The cover closes the front of a 107 mm wide circuit breaker and frames its controls. x and y start at the breaker's centre, heights at the face that the cover lies on.

- Four 2.9 mm screws: (±47, 42), (±30.2, -23.7).
- Handle: grip 13 mm wide, at y 9.6 to 16 when ON, on a skirt of 35.5 mm radius, 24 mm wide; pivot at y 1.4, height -28; swings 32° from ON, toward -y.
- Dials, 4.2 mm: y -36.7, x -20.8 to 4.1, pitch 8.3.
- Light pegs, 2.46 mm, pushed in: x -34, y -33.1, -37.7, -42.3.
- Micro USB: (32, -37). Square 5.2 mm button: (-42.6, -15).
- Board from height -4.6 to -3, with a 2.5 mm hole at (-8.35, -43.5); it must be found before the dials.
- Clear flap, 4 mm deep, over the dials: 1.6 mm pins at y -45.8, height 6; clicks shut.
- Two labels, 33.2 x 50.8 mm.
- Side notches to close: 26.6 mm wide narrowing to 23.4, 9.2 deep.
- Flame-retardant; 60,000 a year.

Many openings, a snap catch and 60,000 a year point to injection moulding, in flame-retarded glass-filled polyamide.

The face stands 8 mm high with a 2 mm wall. The dial strip is 4 mm lower, so the flap closes flush with the face. The strip is 1.5 mm thick, and its dial holes are 4.7 mm, leaving 0.25 mm all round.

A raised surround frames the handle. Its window widens toward the front, to about 41 mm long, to follow the swing, and a sill inside stays 0.4 mm off the skirt.

A peg, 2.5 mm thick at its root and tapered at its tip, enters the board's hole first and lines up the dials. The flap's catch is a post with a 0.6 mm barb; a window beneath it lets the mould form the barb without a slide. Two tabs fill the side notches. Label recesses are 0.25 mm deep, and inside corners are rounded by 0.9 mm.

The part in FreeCAD (millimetres):

```python
"""Front cover. z counts from the breaker's back; the face that the cover lies on is at z = 80."""

import math

import FreeCAD as App
import Part
from FreeCAD import Vector

WIDTH = 107
DRAFT = 0.5
COVE = 0.9
SHOULDER = 80
FACE = 88
DIAL_FACE = 84
SIDE = WIDTH / 2
SIDES = (-1, 1)
FRONT_SCREWS, FRONT_SEAT = [(s * x, y) for x, y in ((47, 42), (30.2, -23.7)) for s in SIDES], 83.5
FRONT_Y, STRIP_Y = (-47.5, 48), -30.4
LABEL_X = (18, 51.6)
LABEL_Y = (-19.2, 32)
LABEL_T = 0.25
BUTTON_AT = (-42.6, -15)
DIALS = [-20.8 + 8.3 * i for i in range(4)]
DIAL_Y = -36.7
DIAL_D = 4.2
CATCH_X = (45.8, 48.6)
CATCH_Y = -36.3
CATCH_Z = 86.4
LAMPS, LAMP_D, USB_AT, STRIP_T = [(-34, -33.1 - 4.6 * i) for i in range(3)], 2.4, (32, -37), 1.5  # the service port is a micro USB-B socket
FLAP_PIVOT = (-45.8, 86)
LUG_X = 50.6
LUG_HOLE = 1.8
SCREW_HOLE = 3.3
YOKE = (1.4, 52)
SKIRT_R = 35.5
SKIRT_X = 12
BOARD_Z = 75.4
BOARD_PEG = (sum(DIALS) / 4, -43.5)
UP = Vector(0, 0, 1)


def box(x0, x1, y0, y1, r=0):
    return [(x0, y0, r), (x1, y0, r), (x1, y1, r), (x0, y1, r)]


def outline(corners, z=0):
    """A closed wire at height z; a corner's third number is its radius."""
    points = [Vector(c[0], c[1], z) for c in corners]
    arcs = []
    for i, p in enumerate(points):
        r = sum(corners[i][2:])
        if not r:
            arcs.append((p, p, p))
            continue
        back = (points[i - 1] - p).normalize()
        ahead = (points[(i + 1) % len(points)] - p).normalize()
        half = back.getAngle(ahead) / 2
        reach = r / math.tan(half)
        middle = p + (back + ahead).normalize() * (r / math.sin(half) - r)
        arcs.append((p + back * reach, middle, p + ahead * reach))
    edges = []
    for i, (start, middle, end) in enumerate(arcs):
        if (end - start).Length > 1e-6:
            edges.append(Part.Arc(start, middle, end).toShape())
        edges.append(Part.LineSegment(end, arcs[(i + 1) % len(arcs)][0]).toShape())
    return Part.Wire(edges)


def block(x0, x1, y0, y1, z0, z1, r=0, taper=DRAFT):
    """A box from z0 to z1 with corner radius r; it narrows toward z1 by the taper."""
    x0, x1 = sorted((x0, x1))
    base = outline(box(x0, x1, y0, y1, r), z0)
    if not taper:
        return Part.Face(base).extrude(Vector(0, 0, z1 - z0))
    inset = abs(z1 - z0) * math.tan(math.radians(taper))
    end = box(x0 + inset, x1 - inset, y0 + inset, y1 - inset, r - inset if r else 0)
    return Part.makeLoft([base, outline(end, z1)], True, True)


def post(x, y, d, z0, z1, taper=DRAFT):
    height = abs(z1 - z0)
    foot = Vector(x, y, min(z0, z1))
    if not taper:
        return Part.makeCylinder(d / 2, height, foot)
    r0, r1 = d / 2, d / 2 - height * math.tan(math.radians(taper))
    if z1 < z0:
        r0, r1 = r1, r0
    return Part.makeCone(r0, r1, height, foot)


def across(corners, x0, x1):
    """A (y, z) profile, extruded along x."""
    face = Part.Face(outline(corners))
    face.Placement = App.Placement(Vector(x0, 0, 0), App.Rotation(Vector(1, 1, 1), 120))
    return face.extrude(Vector(x1 - x0, 0, 0))


def axle(centre, d, x0, x1):
    return Part.makeCylinder(d / 2, abs(x1 - x0), Vector(max(x0, x1), *centre), Vector(-1, 0, 0))


def front_rooms():
    """All that is sunk into the front cover from behind"""
    rooms = []
    for y0, y1, roof in ((-45.8, STRIP_Y, DIAL_FACE - STRIP_T), (-28.8, 39, FACE - 2), (36, 46.3, 83.4)):
        room = block(-51.4, 51.4, y0, y1, SHOULDER, roof)
        rooms.append(room.makeFillet(COVE, [e for e in room.Edges if e.CenterOfMass.z > SHOULDER + 1]))
    rooms.append(block(-11.5, 11.5, -24.5, -16.5, FACE - 2, FACE + 0.5, taper=0))
    rooms.append(block(-10.7, 10.7, -19.5, -16.5, FACE + 0.5, 91.3, taper=0))
    rooms.append(block(-11.5, 11.5, 27.7, 32, FACE - 2, FACE + 0.5, taper=0))
    rooms.append(axle(YOKE, 2 * SKIRT_R + 0.8, -SKIRT_X - 0.4, SKIRT_X + 0.4))
    for s in SIDES:  # cores in the handle surround
        rooms.append(block(s * 9.3, s * 10.7, -19.5, 27, FACE - 2, 91.3))
    rooms.append(block(CATCH_X[0] - 0.1, CATCH_X[1] + 0.1, CATCH_Y - 1.1, CATCH_Y + 0.15, SHOULDER, DIAL_FACE, taper=0))  # window under the barb
    solid = [block(-60, 60, -60, 60, SHOULDER, 0, taper=0)]
    for x, y in FRONT_SCREWS:
        boss = post(x, y, 10.6, FACE, SHOULDER)
        boss.rotate(Vector(x, y, 0), UP, 90 if y > 0 else -90)  # seam lies inside the wall
        solid.append(boss)
    return rooms[0].fuse(rooms[1:]).removeSplitter().cut(solid)


def window_sill():
    """Closes the window down to the handle's skirt"""
    sill = block(-9.2, 9.2, 10, 25.6, FACE - 2, 77)
    return sill.cut(axle(YOKE, 2 * SKIRT_R + 0.8, -SKIRT_X, SKIRT_X))


x = SIDE - 0.25
cover = block(-x, x, *FRONT_Y, SHOULDER, FACE, 0.6)
cover = cover.cut(block(-60, 60, -60, STRIP_Y, FACE, DIAL_FACE))
cover = cover.fuse([
    block(-14.5, 14.5, -27, 34, FACE, 90.5, 2, taper=5),  # handle surround
    block(-12, 12, -21.5, 31.7, 90.5, 96, 0.8, taper=2),
]).removeSplitter()
cover = cover.cut(across([(-25, 92), (5, 96.8, 170), (35, 92), (35, 99), (-25, 99)], -13, 13))
cover = cover.cut([
    post(10, 0, 1.6, 96, 94.2, 0),  # dot and tick that the handle's position is read by
    block(9.7, 10.3, 18.5, 22.5, 96, 93.5, taper=0),
])
cover = cover.cut(front_rooms())
cover = cover.fuse(window_sill())
cover = cover.fuse([
    post(*BOARD_PEG, 2.5, DIAL_FACE - STRIP_T, BOARD_Z),  # finds the board before the dials enter their holes
    post(*BOARD_PEG, 2.3, BOARD_Z, BOARD_Z - 2, taper=20),
]).removeSplitter()
window = [outline(box(-7.8, 7.8, -7, 23), SHOULDER), outline(box(-8.05, 8.05, -16.4, 26.4), 96)]
cover = cover.cut(Part.makeLoft(window, True, True))
for s in SIDES:
    cover = cover.cut(block(s * LABEL_X[0], s * LABEL_X[1], *LABEL_Y, FACE, FACE - LABEL_T, 2, 0))
    # tab that fills the side notch
    tab = block(s * 51.8, s * x, -14, 14, SHOULDER, 71)
    tab = tab.common(across([(-11.5, 71), (11.5, 71), (13, SHOULDER), (-13, SHOULDER)], -SIDE, SIDE))
    lug = across([(FRONT_Y[0], DIAL_FACE), (-44.1, DIAL_FACE), (-44.15, FACE, 1.7), (FRONT_Y[0] + 0.05, FACE)], s * LUG_X, s * (x - 0.05))
    cover = cover.fuse([tab, lug]).removeSplitter()
    cover = cover.cut(axle(FLAP_PIVOT, LUG_HOLE, s * LUG_X, s * SIDE))
cuts = []
for screw in FRONT_SCREWS:
    cuts.append(post(*screw, 7.4, FACE, FRONT_SEAT))
    cuts.append(post(*screw, SCREW_HOLE + 0.3, FRONT_SEAT, SHOULDER, 0))
cover = cover.cut(cuts)
cover = cover.cut(across([(34.5, FACE), (41.5, FACE, 22), (50, 82.8), (50, 90), (34.5, 90)], -SIDE, SIDE))
cuts = [block(-2.85, 2.85, -2.85, 2.85, FACE, FACE - 2, 0.8, 0).translated(Vector(*BUTTON_AT, 0))]
for dial in DIALS:
    cuts.append(post(dial, DIAL_Y, DIAL_D + 0.5, DIAL_FACE, SHOULDER, 0))
    for i in range(10):  # ticks of the ten settings
        tick = block(3.25 - 0.45, 3.25 + 0.45, -0.2, 0.2, DIAL_FACE, DIAL_FACE - 0.2, taper=0)
        tick.rotate(Vector(0, 0, 0), UP, 18 + 36 * i)
        tick.translate(Vector(dial, DIAL_Y, 0))
        cuts.append(tick)
for lamp in LAMPS:
    cuts.append(post(*lamp, LAMP_D, DIAL_FACE, SHOULDER, 0))
cuts.append(block(-3, 5.7, -6.3, 5.5, DIAL_FACE, DIAL_FACE - 0.4, 0.8, 0).translated(Vector(*USB_AT, 0)))
cuts.append(block(-1.75, 1.75, -4.2, 4.2, DIAL_FACE, SHOULDER, 0.6, 0).translated(Vector(*USB_AT, 0)))
cover = cover.cut(cuts)
y, z = CATCH_Y, CATCH_Z  # post with a barb that the flap's tongue clicks under
cover = cover.fuse(across([(-32.8, DIAL_FACE), (-32.85, FACE, 0.4), (y + 0.15, FACE), (y - 0.45, z + 0.65), (y + 0.15, z), (y + 0.15, DIAL_FACE)], *CATCH_X))

result = cover.removeSplitter()
Part.show(result)
```
